Three of these pins locate a 300 mm wafer pod at each of four places on a driverless vehicle, which makes 2,400 a year. SEMI E57 sets the diameter at 12 mm. The pod has three radial grooves, 12.2 mm wide, 26 mm long and 9 mm deep, and should rest with its underside 3 to 5 mm above a 6 mm aluminium plate. That plate lies flat on a shelf, so nothing may stand out below it. A full pod weighs 10 kg. A robot arm sets it down up to 2 mm off its place, many times a day, in a cleanroom.

Wear and clean surfaces matter more here than strength, as each pin carries only about 33 N. Stainless 303 turns easily, needs no coating that could flake, and is passivated afterwards.

The pin is 13 mm high: 9 mm in the groove and 4 mm of air under the pod. Its top edge is rounded to 3 mm, so the flat tip is only 6 mm across. When the pod arrives 2 mm off, the edge of its 12.2 mm groove meets the rounding 1.1 mm outside the flat. The slope there is 22 degrees, and plastic slides on steel from about 17 (friction 0.3), so the pod drops home. This works up to about 2.2 mm off; at 3 mm the slope is only 2 degrees, and the pod can stay up on the pin.

An M5 thread in the base takes a countersunk screw from below, which ends flush with the plate's underside. The drilled hole is 8.5 mm deep, and a 12 mm screw through the 6 mm plate uses 6 mm of it. The foot has a 0.5 mm chamfer so that the pin seats flat.

The model, in CadQuery:

```python
"""Pod pin."""

import cadquery as cq

PIN_D, PIN_H, PIN_THREAD = 12, 13, 8.5  # SEMI E57 kinematic pins

pin = (
    cq.Workplane("XY")
    .circle(PIN_D / 2)
    .extrude(PIN_H)
    .faces(">Z").edges().fillet(3)
    .faces("<Z").edges().chamfer(0.5)
    .faces("<Z").workplane().hole(5, PIN_THREAD)
)

result = pin
```
